Cables rise through the middle of a robot's turntable and turn sideways into a hollow upright. They need a white cover over that bend. Datum: the turntable's axis on its top face; y points away from the upright.

- The cables leave a Ø58 hole at the datum and turn toward −y. The bundle is 40 wide and 25 high, with its middle 43 above the face at the datum and 47 at the upright.
- The upright's wall is at y = −95. Its window is 64 wide, from 25 to 69 above the face.
- Two M5 threads, 10 deep, at x = ±43, y = 0, take button-head screws.
- A moving lever swings down between y = −40 and −34, about a pivot at x = −205, 370 above the face. Its rounded end, of radius 42 and centred 295 from the pivot, comes to rest at x = −76, 104 above the face.
- No load but an occasional knock. Indoors, in view of visitors.
- 12 a year.

At 12 a year a mould would never pay, so the hood is printed in white ASA. It stands on its roof in the printer, which gives the visible top a smooth face and leaves supports only under the two feet.

It is a box open at the bottom and toward the upright, with 3 mm walls. The inside is 64 wide and 69 high, the same as the window's width and top, so no edge stands in the cables' way. The bundle's top, at 60 or less, keeps at least 9 mm of air. The box ends at y = −94, 1 mm short of the wall. A welded and painted upright can stand 1 mm nearer, and the Ø5.5 holes give the M5 screws only 0.25 mm either way, so a hood that ended at y = −95 wouldn't go on.

Outside it is 70 wide and 72 high. The lever's end reaches 337 from its pivot, and the hood's upper edge lies 343 from it, so the lever passes by about 6 mm. The two far corners are rounded to 30.

Each foot is 4.8 mm thick under the screw head and rises to 21 mm at the wall. An 11 mm wide pocket for the head leaves a 3 mm rib on either side, which stiffens the foot against a knock. Both feet start at x = ±34, 1 mm inside the wall's outer face. From x = ±35 the rib away from the upright would miss the wall by up to 0.2 mm, because the rounded corner begins at y = 5 and the foot reaches to 8.5.

The part in FreeCAD (millimetres):

```python
"""Harness hood."""

import math
import FreeCAD as App
import Part
from FreeCAD import Vector

CHEEK_Y1 = -95
HOOD_HALF, HOOD_H, HOOD_FOOT_T, PRINT_WALL = 35, 72, 4.8, 3
HOOD_GAP = 1  # the welded upright can stand so much nearer
FOOT_ROOT = HOOD_HALF - 1  # inside the wall, whose rounded corner falls back beside the foot
M5_CLEARANCE = 5.5
UP = Vector(0, 0, 1)

HOOD_SCREWS = [(x * (HOOD_HALF + 8), 0) for x in (-1, 1)]


def plan(half):
    y0 = CHEEK_Y1 + HOOD_GAP
    r = half - 5
    c = half - r  # centres of the rounded corners at (+-c, c)
    m = c + r * math.sqrt(0.5)
    a, b = Vector(-half, y0, 0), Vector(half, y0, 0)
    right, back_right = Vector(half, c, 0), Vector(c, half, 0)
    back_left, left = Vector(-c, half, 0), Vector(-half, c, 0)
    edges = [
        Part.LineSegment(a, b).toShape(),
        Part.LineSegment(b, right).toShape(),
        Part.Arc(right, Vector(m, m, 0), back_right).toShape(),
        Part.LineSegment(back_right, back_left).toShape(),
        Part.Arc(back_left, Vector(-m, m, 0), left).toShape(),
        Part.LineSegment(left, a).toShape(),
    ]
    return Part.Face(Part.Wire(edges))


hood = plan(HOOD_HALF).extrude(UP * HOOD_H)

feet = []
for x, _ in HOOD_SCREWS:
    side = math.copysign(1, x)
    profile = [(side * FOOT_ROOT, 0), (x + 7 * side, 0), (x + 7 * side, HOOD_FOOT_T), (side * FOOT_ROOT, 22)]
    points = [Vector(px, -8.5, pz) for px, pz in profile]
    feet.append(Part.Face(Part.makePolygon(points + points[:1])).extrude(Vector(0, 17, 0)))
hood = hood.multiFuse(feet).removeSplitter()

hood = hood.cut(plan(HOOD_HALF - PRINT_WALL).extrude(UP * (HOOD_H - PRINT_WALL)))

for x, y in HOOD_SCREWS:
    hood = hood.cut(Part.makeBox(16, 11, 20, Vector(x - 8, y - 5.5, HOOD_FOOT_T)))
    hood = hood.cut(Part.makeCylinder(M5_CLEARANCE / 2, 6.5, Vector(x, y, -0.5), UP))

result = hood.removeSplitter()
Part.show(result)
```
